A round aluminium thruster duct, 152.4 mm outside with a 3.2 mm wall, hangs crosswise under the flat underside of an ROV's deck. The underside is 95 mm above the duct's axis. This part joins the two at each of two places, 38 mm either side of the middle, where an M6 bolt comes straight down through the deck and ends 12 mm below its underside. One of them may carry 160 N downward, from the thruster's weight, its thrust and added equipment, and the duct must not rock on the deck. It lives in sea water. Make 48 a year.

The part fills the space between a flat and a cylinder and gives the bolt a thread. I mill it from 6061-T6, the same family as the duct, so it can be welded on and painted with it.

It is a block 44 mm wide round the duct and 19 mm thick along it. The lower face is cut to the duct's 76.2 mm radius, so it beds fully and the weld needs no filling. The flat top, 22 mm either side of the bolt, stops the duct rocking. Above the crown of the duct there are 18.8 mm of metal. An M6 thread runs through them; the bolt engages 12 mm, twice its diameter, and its tip stays clear of the duct. At 160 N the bolt's 20 mm² carries 8 MPa.

CAD program (FreeCAD, mm):

```python
"""Duct saddle. The origin is on the duct's axis; Y is up and Z runs along the duct."""

import FreeCAD as App
import Part
from FreeCAD import Vector

HULL_Z = 432
DECK_TOP = 58
FIN_TOP = HULL_Z - DECK_TOP
DUCT_Z = 279
DUCT_D = 152.4
SADDLE = (44, 19.05)


def tapped(at, along, size, thread):
    return Part.makeCylinder(size / 2, thread, Vector(*at), Vector(*along))


SADDLE_HOLES = [tapped((0, FIN_TOP - DUCT_Z, SADDLE[1] / 2), (0, -1, 0), 6, 20)]


def saddle_blank():
    saddle = Part.makeBox(SADDLE[0], 30, SADDLE[1], Vector(-SADDLE[0] / 2, FIN_TOP - DUCT_Z - 30, 0))
    duct = Part.makeCylinder(DUCT_D / 2, SADDLE[1] + 2, Vector(0, 0, -1))
    return saddle.cut(duct)


blank = saddle_blank()
holes = SADDLE_HOLES

result = blank.cut(holes)
Part.show(result)
```
